The hood over a bag conveyor's infeed needs a top that keeps hands away from a levelling drum and dust out of the hall. It lies on two side walls, 844 mm apart over their outer faces, whose tops are turned inward by 40 mm, and on the upper edges of two end panels, 864 mm apart over theirs. The side walls have M5 threads 22 mm in from their outer faces. From the front panel's outer face these lie at 52 mm and then every 152 mm, six to a side. Nothing is stored on it, and it is taken off only for repairs. 200 a year.

All four edges are carried, so a plain flat sheet will do. In 2 mm DC01 it weighs 11.4 kg and sags by no more than about 2 mm in the middle under its own weight; folded stiffeners would add work for no use.

It measures 844 x 864 mm, flush with the outer faces of the walls and end panels, so that no edge sticks out to catch a sleeve. The corners are rounded to 2 mm. Twelve 5.5 mm holes give M5 screws 0.5 mm of play, which takes up small errors in the folded walls below. Outline and holes are laser-cut in one go, and the sheet is painted white. It is not meant to be stood on.

The model, in build123d:

```python
"""Hood roof. x = 0 is midway between the side walls, y = 828 is the front panel's outer face, and z = 0 is the sheet's underside."""

import math
from build123d import *

SIDE_X = 420
HOOD_T = 2
HOOD_Y = (830, 1690)
HOOD_SCREW_X = 400
ROOF_SCREW_YS = [880 + 152 * k for k in range(6)]
CLEAR = {4: 4.5, 5: 5.5, 6: 6.6, 8: 9, 10: 11, 12: 13.5, 16: 17.5, 20: 22}


def row(pitch, count):
    return [(k - (count - 1) / 2) * pitch for k in range(count)]


def outline(corners):
    """A face through corners (x, y) or (x, y, radius)."""
    points, ends, edges = [Vector(*c[:2]) for c in corners], [], []
    for k, (p, corner) in enumerate(zip(points, corners)):
        a, b = (points[k - 1] - p).normalized(), (points[(k + 1) % len(points)] - p).normalized()
        r, half = corner[2] if len(corner) > 2 else 0, math.radians(a.get_angle(b)) / 2
        ends.append((p + a * r / math.tan(half), p + b * r / math.tan(half)))
        if r:
            edges.append(Edge.make_three_point_arc(ends[-1][0], p + (a + b).normalized() * (r / math.sin(half) - r), ends[-1][1]))
    edges += [Edge.make_line(p[1], q[0]) for p, q in zip(ends, ends[1:] + ends[:1]) if (p[1] - q[0]).length > 1e-6]
    face = Face(Wire.combine(edges)[0])
    return face if face.normal_at().Z > 0 else -face


def rect(x0, x1, y0, y1, r=0):
    return outline([(x0, y0, r), (x1, y0, r), (x1, y1, r), (x0, y1, r)])


def holes(points, d):
    """Through holes along z in the part being built."""
    with Locations(*points):
        Hole(d / 2)


def roof_screws():
    return [(x, y) for x in row(2 * HOOD_SCREW_X, 2) for y in ROOF_SCREW_YS]


with BuildPart() as roof:
    extrude(rect(-SIDE_X - HOOD_T, SIDE_X + HOOD_T, HOOD_Y[0] - HOOD_T, HOOD_Y[1] + HOOD_T, 2), HOOD_T)
    holes(roof_screws(), CLEAR[5])

result = roof.part
```
